- Joins two folding arms, two body beams and two legs at the front of a spraying drone. 30,000 a year.
- Datum midway between the arm hinges: x right, y forward, z up.
- Hinges: 10 mm pins at x ±229, canted 2.5° so the arms rise outward. Each arm root needs a 58.2 mm gap. A parallel 10 mm lever pin sits 10.6 inboard and 60.4 forward.
- An open arm stops against a face 27.9 inboard of its hinge. The clip for its cables plugs into a 5 mm hole in that face, 19 forward of the hinge.
- Beams: 25 x 60 box, outer faces at x ±177, ending at y -28, rising rearward at 22.3°. Cables enter them at x ±164.
- Leg sockets bolt to a face at y -28, around x ±177, z -46 to -92.
- M4 screws on top: load cell (0, -10), (0, 6), cover (±105, 9). Below: tray (±100, -13), (±70, 12). The cover's and tray's lean 10° forward.
- Each arm lifts 450 N, 742 mm from its hinge.
- Outdoors, chemical spray.

Forks, beam seats and leg pads point in different directions, and 30,000 a year pays for a die, so I cast the frame in A380 and mill only the faces that must fit. A welded frame would need the same milling after it had warped.

The middle is a channel, 78 mm high and 53 mm deep, open to the front so that the die can draw it. It has flanges that thin from 5.5 mm at the web to about 3.7 mm at the open edge, a 3.5 mm back web and 5 mm ribs, with 0.8° of draft outside.

Each arm brings 450 N x 0.742 m = 334 N m. The fork's ears are 65 mm apart at their middles, so each takes 5.1 kN. At the pin the milled ear is 6.8 mm thick: 5,100 / (10 x 6.8) = 75 MPa of bearing pressure, about half of what the alloy yields at.

Cheeks 6.5 mm thick reach 44 mm back along the outside of each beam. They take four M5 screws and two 8 mm spring pins, and the pins carry the shear without play.

The part in FreeCAD (millimetres):

```python
"""Front frame."""

import math
import FreeCAD as App
import Part
from FreeCAD import Vector

BOTH = (1, -1)
HINGE_X = 229
HINGE_Y = 345
HINGE_Z = 481
FRAME_TILT = 10  # both cross frames lean back, so that the folded arms pass each other
HINGE_CANT = 2.5
ARM_HEADING = 29  # from abeam toward the arm's end of the aircraft
STOP_NOSE = (-14, 32.3)  # the corner between the two milled flats, one for each end's heading, that bear on the frame when the arm is open
LEVER_PIVOT = (20, 58)
PIN_D = 10
PIN_HEAD = (15, 3)
FORK_GAP, FORK_HALF, FORK_STEP = 29.1, 35.9, 1.5
FRAME_BACK, FRAME_RIM, FRAME_HALF, FRAME_KNEE, FRAME_DRAFT = -28, 25, 39.1, 120, 0.8
FRAME_WEB, FRAME_WALL, FRAME_RIB, FRAME_RIB_X = 3.5, 5.5, 5, 45
CHEEK_T, CHEEK_END, CABLE_HOLE = 6.5, -72, 20
BEAM_X, BEAM_W = 177, 25  # its outer face
BEAM_WALLS = (5.5, 4.5)  # outer and inner
DUCT_X = BEAM_X - (BEAM_W + BEAM_WALLS[0] - BEAM_WALLS[1]) / 2
BEAM_SCREWS = [(-38, -14), (-38, 22), (-62, -5), (-62, 31)]  # y, and z toward the beam's rise
BEAM_PINS, BEAM_PIN = [(-50, -11), (-50, 28)], (8, 12)  # spring pins take the shear of each corner without play, and the screws clamp it
CELL_SCREWS = (42, 58)
FRONT_CELL_Y = -52
TRAY_SCREWS = [(s * x, y) for s in BOTH for x, y in ((100, 340), (70, 364))]
COVER_SCREWS = [(s * 105, 348) for s in BOTH]
LEG_D = 28
TRACK = 456
LEG_LEAN = 7
FRONT_LEG_DROP = 46
LEG_SOCKET_L = 46
LEG_SOCKET_BASE = 18
LEG_SOCKET_WING = 24
PITCH = {4: 0.7, 5: 0.8}
X, Y, Z = Vector(1, 0, 0), Vector(0, 1, 0), Vector(0, 0, 1)
XY = App.Placement()
XZ = App.Placement(Vector(), App.Rotation(X, 90))


def tan(degrees):
    return math.tan(math.radians(degrees))


def at(point, z_dir=Z, x_dir=None):
    """A place at the point, with its z along z_dir."""
    if x_dir is None:
        return App.Placement(point, App.Rotation(Z, z_dir))
    return App.Placement(point, App.Rotation(x_dir, z_dir.cross(x_dir), z_dir, "ZXY"))


def box_corners(x0, x1, y0, y1, r=0):
    return [(x0, y0, r), (x1, y0, r), (x1, y1, r), (x0, y1, r)]


def sketch(corners, on=XY, height=0, inset=0):
    """A wire through corners (x, y) or (x, y, radius), moved inward by inset."""
    points = [Vector(c[0], c[1], 0) for c in corners]
    hand = math.copysign(1, sum(a.cross(b).z for a, b in zip(points, points[1:] + points[:1])))
    turns = []
    for corner, before, here, after in zip(corners, points[-1:] + points[:-1], points, points[1:] + points[:1]):
        into, out = (here - before).normalize(), (after - here).normalize()
        tip = here + Z.cross(into + out) * (hand * inset / (1 + into.dot(out)))
        r = 0
        if len(corner) > 2 and corner[2]:
            r = max(corner[2] - inset * math.copysign(1, hand * into.cross(out).z), 0.2)
        if r:
            half = into.getAngle(out) / 2
            reach = r * math.tan(half)
            turn = [tip - into * reach, tip + (out - into).normalize() * (r * (1 / math.cos(half) - 1)), tip + out * reach]
        else:
            turn = [tip]
        turns.append([on.multVec(p + Z * height) for p in turn])
    edges = []
    for turn, following in zip(turns, turns[1:] + turns[:1]):
        if len(turn) == 3:
            edges.append(Part.Arc(*turn).toShape())
        if (following[0] - turn[-1]).Length > 1e-6:
            edges.append(Part.LineSegment(turn[-1], following[0]).toShape())
    return Part.Wire(edges)


def pad(corners, start, end, draft=0, on=XY, inset=0):
    """Extrudes an outline from start to end along the plane's normal; with draft it narrows on the way."""
    foot = sketch(corners, on, start, inset)
    if draft:
        return Part.makeLoft([foot, sketch(corners, on, end, inset + abs(end - start) * tan(draft))], True, True)
    return Part.Face(foot).extrude(on.Rotation.multVec(Z * (end - start)))


def split(shape, point, z_dir):
    """Keeps what lies on the z_dir side of the point."""
    side = Part.makeBox(2000, 2000, 1000, Vector(-1000, -1000, 0))
    return shape.common(side.transformed(at(point, z_dir).toMatrix()))


def boss(place, d, start, end):
    """A round boss or pocket, d across."""
    return Part.makeCylinder(d / 2, end - start, Vector(0, 0, start)).transformed(place.toMatrix())


def hole(place, mouth, r, depth):
    """A hole down the -z of its place, ending in the drill's point."""
    profile = [(0, 0.5), *mouth, (r, -depth), (0, -depth - 0.6 * r), (0, 0.5)]
    face = Part.Face(Part.makePolygon([Vector(x, 0, z) for x, z in profile]))
    return face.revolve(Vector(), Z, 360).transformed(place.toMatrix())


def drilled(places, d, depth):
    return [hole(place, [(d / 2, 0.5)], d / 2, depth) for place in places]


def tapped(places, size, depth):
    pitch = PITCH[size]
    r = round(size - pitch + 0.01, 1) / 2
    return [hole(place, [(size / 2, 0.5), (size / 2, -depth), (r, -depth)], r, depth + 3 * pitch) for place in places]


FRAME = App.Placement(Vector(0, HINGE_Y, HINGE_Z), App.Rotation(X, FRAME_TILT))


def fork_place(hand):
    """A hinge in its cross frame: x outward, y to the frame's end. On the -x hand it is turned over, so that one root and one lock serve all four arms."""
    return App.Placement(Vector(hand * HINGE_X, 0, 0), App.Rotation(Y, 90 - 90 * hand - hand * HINGE_CANT))


def frame_middle(x):
    """The height of a cross frame's centre line."""
    return (max(abs(x), FRAME_KNEE) - HINGE_X) * tan(HINGE_CANT)


def flange(upper):
    """The upper (1) or lower (-1) face of a cross frame's middle, looking out."""
    return FRAME * at(Vector(0, FRAME_BACK, frame_middle(0) + upper * FRAME_HALF), Vector(0, tan(FRAME_DRAFT), upper), X)


def on_flange(upper, points):
    """Upright screw places where these (x, y) meet that face."""
    face = flange(upper)
    normal = face.Rotation.multVec(Z)
    return [at(Vector(x, y, face.Base.z - (y - face.Base.y) * normal.y / normal.z), Z * upper) for x, y in points]


def seen_from(place, places):
    return [place.inverse() * p for p in places]


def leg_socket_place(side):
    """z down the leg, x toward the frame's pad."""
    top = FRAME.multVec(Vector(0, FRAME_BACK - LEG_SOCKET_BASE, -FRONT_LEG_DROP))
    top.x = side * (TRACK / 2 - (top.z - LEG_D / 2) * tan(LEG_LEAN))
    return at(top, Vector(side * tan(LEG_LEAN), tan(FRAME_TILT), -1), Vector(0, 1, tan(FRAME_TILT)))


def beam_screws(side, x, points):
    return [at(Vector(side * x, y, frame_middle(BEAM_X) + z), X * side) for y, z in points]


CELL = flange(1) * App.Placement(Vector(0, FRONT_CELL_Y - FRAME_BACK, 0), App.Rotation(Z, 90))
CELL_SEATS = [at(Vector(x, 0, 0)) for x in CELL_SCREWS]
WING_SEATS = [at(Vector(LEG_SOCKET_BASE, s * LEG_SOCKET_WING, LEG_SOCKET_L - 10), -X) for s in BOTH]
LEG_BOLT = at(Vector(LEG_SOCKET_BASE, 0, 24), -X)

ARM_TURN = App.Rotation(Z, ARM_HEADING)
STOP_FACE = ARM_TURN.multVec(Vector(*STOP_NOSE, 0)).x  # how far inside the hinge the root's nose meets the frame
CLIP_PEG = 5
CLIP_SEAT = at(Vector(STOP_FACE, FRAME_RIM - 6, 0), X)
LOCK = ARM_TURN.multVec(Vector(*LEVER_PIVOT, 0))
FORK_PINS = [at(Vector()), at(LOCK)]


def leg_pad_outline():
    socket = FRAME.inverse() * leg_socket_place(1)
    low = socket.multVec(Vector(LEG_SOCKET_BASE, 0, LEG_SOCKET_L))
    return [(low.x - 40, -42), (low.x - 34, low.z - 5, 6), (low.x + 32, low.z + 2, 8), (low.x + 32, low.z + 20, 8), (BEAM_X + 3, -36)]


def band(xs, half, r=0):
    return [(x, frame_middle(x) - half, r) for x in xs] + [(x, frame_middle(x) + half, r) for x in reversed(xs)]


def lean(x, z):
    return (z - frame_middle(x)) * tan(HINGE_CANT) if x > BEAM_X else 0


def cast_frame():
    """Half of it is built and then mirrored. Outlines lie in x and z, and are drawn along +y."""
    back, fork = -FRAME_BACK, fork_place(1) * XZ
    wall, rib = STOP_FACE, FRAME_RIB / 2

    outline = leg_pad_outline()
    leg_pad = pad(outline, back, -40, FRAME_DRAFT, XZ)
    leg_pad = split(leg_pad, Vector(0, FRAME_RIM - 12, -40), Vector(0, -1, 0.55))
    leg_pad = leg_pad.cut(pad([(c[0], c[1], 8) for c in outline], back - 6.5, -40, -1.5, XZ, 4.5))

    middle = frame_middle(BEAM_X)
    cheek = pad(box_corners(BEAM_X - 1, BEAM_X + CHEEK_T + 1, middle - 38, middle + 38), back, -CHEEK_END, FRAME_DRAFT, XZ)
    cheek = split(cheek, Vector(0, FRAME_BACK, middle - 36), Vector(0, 0.5, 1))

    middle = band([-10, FRAME_KNEE, HINGE_X + wall - 11], FRAME_HALF)
    ears = band([HINGE_X + wall - 7, HINGE_X + 30], FRAME_HALF - FORK_STEP)
    frame = pad(middle[:3] + ears + middle[3:], back, -80, FRAME_DRAFT, XZ)
    frame = frame.common(pad([
        (-20, FRAME_BACK - 1),
        (HINGE_X + 16, FRAME_BACK - 1),
        (HINGE_X + 14, 36, 20),
        (HINGE_X + LOCK.x + 12, LOCK.y + 12, 12),
        (HINGE_X + LOCK.x - 15, LOCK.y + 12, 12),
        (HINGE_X + wall - 14, FRAME_RIM, 4),
        (-20, FRAME_RIM),
    ], -70, 70))
    frame = frame.fuse([leg_pad, cheek]).removeSplitter()
    frame = frame.cut(pad(box_corners(wall + 0.9, 60, 1.2 - FORK_GAP, FORK_GAP - 1.2), back, -80, -0.55, fork))
    frame = frame.cut(pad(box_corners(-80, 0, 0.9 - FORK_GAP, FORK_GAP - 0.9), -FRAME_RIM, -80, -0.55, fork))
    for first, last in ((-20, FRAME_RIB_X - rib), (FRAME_RIB_X + rib, FRAME_KNEE - rib), (FRAME_KNEE + rib, HINGE_X + wall - 6)):
        corners = band([first, last], FRAME_HALF - FRAME_WALL, 3)
        frame = frame.cut(pad([(x - lean(x, z), z, r) for x, z, r in corners], back - FRAME_WEB, -80, -1.2, XZ))
    frame = split(frame, Vector(), X)
    return frame.fuse(frame.mirror(Vector(), X)).removeSplitter()


def frame_holes():
    sockets = [leg_socket_place(s) * p for s in BOTH for p in (*WING_SEATS, LEG_BOLT)]
    flanges = on_flange(-1, TRAY_SCREWS) + on_flange(1, COVER_SCREWS) + [CELL * seat for seat in CELL_SEATS]
    duct_mouths = [at(Vector(s * DUCT_X, FRAME_BACK, frame_middle(BEAM_X)), -Y) for s in BOTH]
    return (drilled([p for s in BOTH for p in beam_screws(s, BEAM_X + CHEEK_T, BEAM_SCREWS)], 5.3, 8)
            + tapped(seen_from(FRAME, sockets), 5, 8.5)
            + tapped(seen_from(FRAME, flanges), 4, 8)
            + drilled(duct_mouths, CABLE_HOLE, 5)
            + drilled([p for s in BOTH for p in beam_screws(s, BEAM_X + CHEEK_T, BEAM_PINS)], BEAM_PIN[0], 8)
            + drilled([fork_place(hand) * CLIP_SEAT for hand in BOTH], CLIP_PEG, 7))


frame = cast_frame()
for hand in BOTH:
    fork = fork_place(hand)
    frame = frame.cut(pad(box_corners(STOP_FACE, 60, -40, 90), -FORK_GAP, FORK_GAP, on=fork))
    for pin in FORK_PINS:
        for start, end in ((FORK_HALF, 45), (-45, -FORK_HALF)):
            frame = frame.cut(boss(fork * pin, PIN_HEAD[0] + 2, start, end))
        frame = frame.cut(boss(fork * pin, PIN_D, -45, 45))
    for first, last in ((0, BEAM_X), (BEAM_X + CHEEK_T, HINGE_X)):
        frame = frame.cut(pad(box_corners(hand * first, hand * last, CHEEK_END - 1, FRAME_BACK), -60, 60))
for tool in frame_holes():
    frame = frame.cut(tool)

result = frame.removeSplitter()
Part.show(result)
```
